Bottles leave a conveyor table over a thin fixed plate, 5 mm thick, whose edge hangs close above the moving mat. The plate is too limp to span the table alone. Design the member that holds it up.

- It runs under the plate, between two upright end ears whose inner faces are 1,304 mm apart. It is joined to the plate and to both ears.
- Load: 200 N of bottles, evenly spread, plus 60 N for the plate.
- The plate clears the mat by 2 mm, so the sag must stay below 1 mm.
- Measured from the plate's outer edge, the mat comes round at 60 mm. Up to 58 mm is free, and 100 mm downwards.
- The table is washed down, and broken glass falls here. Nothing should collect dirt or rust.
- One per machine, 20 machines a year.

Stiffness decides this part, as stress hardly counts. A 40 × 40 × 2 square tube, with its rounded corners, has a second moment of about 69,000 mm⁴. Over 1,304 mm, a spread 260 N makes it sag about 0.5 mm, half of what is allowed. A 30 × 30 × 2 tube has about 27,000 mm⁴ and would sag 1.4 mm. Stress in the chosen tube is only about 12 MPa.

A closed tube also has no ledges for glass and syrup, as an angle or channel would. It fits the 58 mm strip with 18 mm to spare. Stainless 304 stands the washing without paint, which falling glass would chip.

It is sawn square to 1,304 mm, so the ears close both ends when they are welded on. That would trap hot gas, so a 4.5 mm hole is drilled in one face at mid-length. With that face turned down, any water that gets in drains out.

The model, in build123d:

```python
"""Dead plate bearer, drawn standing on one end. In the table it lies level, with its -y face down."""

from build123d import *

TABLE_HALF_W = 660
TABLE_T = 3
TABLE_INSIDE = 2 * (TABLE_HALF_W - TABLE_T)
CROSS = (40, 40, 2)
DEAD_EAR = (88, 138, 5)
RIGHT, BACK, UP = Vector(1, 0, 0), Vector(0, 1, 0), Vector(0, 0, 1)
FRONT = -BACK
HANGING = (Align.CENTER, Align.CENTER, Align.MAX)
SUBTRACT = Mode.SUBTRACT
CENTRE = [(0, 0)]


def at(x=0, y=0, z=0, up=UP, along=None):
    """A place whose z points along up. On an upright face, its y points to the ceiling unless along says otherwise."""
    if along is None:
        along = RIGHT if abs(up.Z) > 0.5 else UP.cross(up)
    return Location(Plane((x, y, z), x_dir=along, z_dir=up))


def holes(d, depth, face, points=CENTRE):
    """Holes from a face into the open part."""
    with Locations(*[face * Pos(*p) for p in points]):
        Cylinder(d / 2, depth, align=HANGING, mode=SUBTRACT)


def box_section(w, h, wall):
    """Hollow section, its corners rounded as in EN 10219: twice the wall outside, once inside."""
    with BuildSketch() as section:
        RectangleRounded(w, h, 2 * wall)
        RectangleRounded(w - 2 * wall, h - 2 * wall, wall, mode=SUBTRACT)
    return section.sketch


DEAD_BEARER_L = TABLE_INSIDE - 2 * DEAD_EAR[2]
section = CROSS
length = DEAD_BEARER_L

with BuildPart() as part:
    extrude(box_section(*section), length)
    holes(4.5, section[2], at(0, -section[1] / 2, length / 2, FRONT))

result = part.part
```
